Whatever the handle of a changeover switch says, each pole must show red while either of its two contact bridges is shut, and green when both are open. This part carries that message from the contact sliders to a window.

Sizes in mm from pole centre, rail face and rail centre line:

- Pivot: a stud of 2.9 diameter and 8 long, standing left from the central partition, 29.8 forward, height 17. Free width is 0.9 to 16.3 left.
- Two slider fingers, 4.9 to 6.9 each side of centre, move from 35.5 forward (open) to 31 (shut). A welded bridge holds its finger at 32.2, or at 32.7 in the neutral pole, and must still show red. The partition has an opening 3.9 high at height −7.4.
- A spring of 3 outside and 0.25 wire, at centre and height −7.4, pushes forward with 0.5 to 1.3 N.
- Between pivot and fingers, only the lane 2.1 to 4.9 left is free, between the handle's detent and the slider. Within 5.5 of the rail's centre line, a rib of the frame blocks it behind 29.3 forward.
- A rivet boss of 4.7 diameter crosses the space 50.6 forward, height 18.7, and widens to 6 from 14.7 left. The handle's drum, of 14 diameter, turns below it, 52.3 forward, height 0.
- Window: 3.8 wide, 2.2 high, 11.2 left, height 14.5; its inner face is 55.3 forward.
- Arcs occur nearby. 200,000 a year.

A rocker does this with one moving piece. It is moulded in red V0 polycarbonate, so the red can't wear off, and green is printed on the lower part of its face.

The feeler hangs 24.4 mm below the pivot and passes through the partition to 6.5 mm each side. Each finger overlaps it by 1.6 mm, so either slider alone can push it back. A small pip on it centres the spring.

The face is an arc of 24.8 mm radius about the pivot and keeps its distance from the window as it swings. A slider's 4.5 mm turns the flag 10.6° and moves the face 4.6 mm. The window is 2.2 mm high, so there is room for two separate fields. Green takes only the lowest 3.3 mm of the face. A welded neutral bridge lets the flag turn 4.0°, and the window then shows the face down to 3.6 mm above its lower edge, all red. With both bridges open it shows only what lies less than 3.0 mm above that edge, all green. The face is 8 mm tall and fills the window at both ends of the swing.

The arms are 1.8 mm thick and run in the free lane, 0.7 mm clear of the slider and 0.3 mm clear of the detent. The hub is 15 mm long, nearly the full width between partition and wall, which keeps the flag from sliding off its stud.

The part in OpenSCAD (millimetres):

```openscad
// Flag. Drawn closed, about its pivot.

$fn = 96;

MODULE = 17.8;
WALL = 1.5;
RIB = 1.2;
PARTITION = 1.8;
DRAFT = 0.6;
// small clearances: FIT the closest, PLAY for pieces that move, SLACK inside the spring
FIT = 0.12;
PLAY = 0.2;
SLACK = 0.3;
GAP = 3.3;
WIPE = 1 + PLAY;  // what a slider travels after its contacts touch, with the play in its drive
STROKE = GAP + WIPE;
WINDOW_X = -11.2;
WINDOW_Z = 14.5;
WINDOW_W = 3.8;
WINDOW_H = 2.2;
SPARE = 0.5;
FLAG_SPRING_WIRE = 0.25;
FLAG_SPRING_OUTER = 3;
FEELER_D = 2.4;
FEELER_X = 6.5;
FEELER_Z = -7.4;
FLAG_X = -2.4;
FLAG_T = 1.8;
FLAG_Z = 17;
FLAG_R = 24.8;
STUD_D = 2.9;
FEELER_ARM = FLAG_Z - FEELER_Z;
FLAG_DROOP = 17;
FLAG_SWING = asin(STROKE / FEELER_ARM);

top = WINDOW_Z + WINDOW_H / 2 + SPARE - FLAG_Z;
face_depth = FLAG_X - (WINDOW_X - WINDOW_W / 2 - 1.3);

// What a side moves in by over a depth, by the mould's draft.
function taper(depth) = abs(depth) * tan(DRAFT);

// A block on a rectangle between its limits, narrowing by the draft.
module area(u0, u1, v0, v1, depth) {
    w = abs(u1 - u0);
    h = abs(v1 - v0);
    t = 2 * taper(depth);
    translate([(u0 + u1) / 2, (v0 + v1) / 2, 0])
        linear_extrude(height = depth, scale = [1 - t / w, 1 - t / h])
            square([w, h], center = true);
}

// A ring whose wall narrows on both sides by the draft.
module ring(outer, inner, depth) {
    t = taper(depth);
    rotate_extrude($fn = 360)
        polygon([[inner, 0], [outer, 0], [outer - t, depth], [inner + t, depth]]);
}

// Places a drawing in y and z on the flag's plate, rising towards -x.
module plate() {
    translate([FLAG_X, 0, 0])
        mirror([1, 0, 0])
            rotate([90, 0, 90])
                children();
}

// A boss along x, with draft both ways from the plate.
module boss(z, diameter, x0, x1) {
    r = diameter / 2;
    translate([0, 0, z])
        rotate([0, 90, 0])
            rotate_extrude()
                polygon([
                    [0, x0],
                    [r - taper(FLAG_X - x0), x0],
                    [r, FLAG_X],
                    [r - taper(x1 - FLAG_X), x1],
                    [0, x1]
                ]);
}

// A deep hole along -x, with draft.
module cored(diameter, x0, x1) {
    translate([x0, 0, 0])
        rotate([0, -90, 0])
            cylinder(h = x0 - x1, r1 = diameter / 2, r2 = diameter / 2 - taper(x0 - x1));
}

// Centres a spring that lies along y.
module pip(outer, wire, y, length, z = 0) {
    r = outer / 2 - wire - SLACK;
    translate([0, y, z])
        rotate([-90, 0, 0])
            cylinder(h = length, r1 = r, r2 = r - taper(length));
}

module flag() {
    difference() {
        union() {
            // arms
            plate() {
                rotate(180 + FLAG_DROOP)
                    area(0, FLAG_R - SPARE, -1.3, 1.3, FLAG_T);
                area(-3.6, -FIT, -FEELER_ARM - FEELER_D / 2 - SPARE, 0, FLAG_T);
            }
            // face
            plate()
                intersection() {
                    ring(FLAG_R, FLAG_R - 1.3, face_depth);
                    area(-FLAG_R - 1, 0,
                         top, top - WINDOW_H - RIB - FLAG_R * FLAG_SWING * PI / 180,
                         face_depth);
                }
            // hub and feeler
            boss(0, STUD_D + 2.6, WALL + PLAY - MODULE, -PARTITION / 2 - PLAY);
            boss(-FEELER_ARM, FEELER_D + FIT, -FEELER_X, FEELER_X);
        }
        cored(STUD_D + PLAY, -PARTITION / 2, -MODULE);
    }
    pip(FLAG_SPRING_OUTER, FLAG_SPRING_WIRE, 0, FEELER_D, -FEELER_ARM);
}

flag();
```
